- Purpose: a pair of these, one on each side of a bar, holds one end of the electric actuator that lifts a hoe. The same part serves both ends.
- The bar is 30 mm square and solid, and may be drilled across.
- Datum: a point on the bar's axis. The actuator's pin, 10 mm thick, lies 30 mm above it, square to the lug.
- The actuator's eye is 26 mm across and, with its bushes' flanges, 29.6 mm wide. It turns between the two lugs.
- Force: 4,500 N on a pair, push or pull, within about 10° of square to the bar. With the hoe raised the force leans up to 50°, at about 1,000 N.
- Outdoors, with soil and water about.
- 20 a year.

A flat plate is enough, because the bar itself keeps the pair 30 mm apart, just what the eye needs. I cut it by laser from 5 mm 6061-T6, and drill the 10.2 mm pin hole afterwards, since a laser-cut bore is too rough for a pivot.

Each lug carries 2,250 N. On the pin that is 2,250 / (10 × 5) = 45 MPa. The 7.9 mm of metal beyond the hole sees about 28 MPa in shear, so 5 mm leaves a good margin.

Two 6.6 mm holes, 34 mm apart on the bar's axis, take bolts that pass through bar and both lugs. Two are needed because a leaning actuator tries to turn the lug; a single bolt would resist that by friction only. The plate is 56 mm wide at its foot, to surround these holes, and tapers to a rounded top round the pin.

The model, in CadQuery:

```python
"""Ram lug."""

import cadquery as cq

CHEEK_T = 5
PIN_HOLE = 10.2
LUG_RISE = 30
LUG_BOLTS = 17
CLEAR = {3: 3.4, 4: 4.5, 5: 5.5, 6: 6.6, 8: 9}
SIDES = (1, -1)

x = LUG_BOLTS + 11

result = (
    cq.Workplane("XY")
    .polyline([
        (-x, -13),
        (x, -13),
        (x, 13),
        (9, LUG_RISE + 13),
        (-9, LUG_RISE + 13),
        (-x, 13),
    ])
    .close()
    .extrude(CHEEK_T)
    .edges("|Z exc (<Y or >Y)").fillet(8)
    .edges("|Z and >Y").fillet(11)
    .edges("|Z and <Y").fillet(4)
    .faces(">Z").workplane(origin=(0, 0, 0))
    .pushPoints([(0, LUG_RISE)])
    .hole(PIN_HOLE)
    .faces(">Z").workplane(origin=(0, 0, 0))
    .pushPoints([(s * LUG_BOLTS, 0) for s in SIDES])
    .hole(CLEAR[6])
)
```
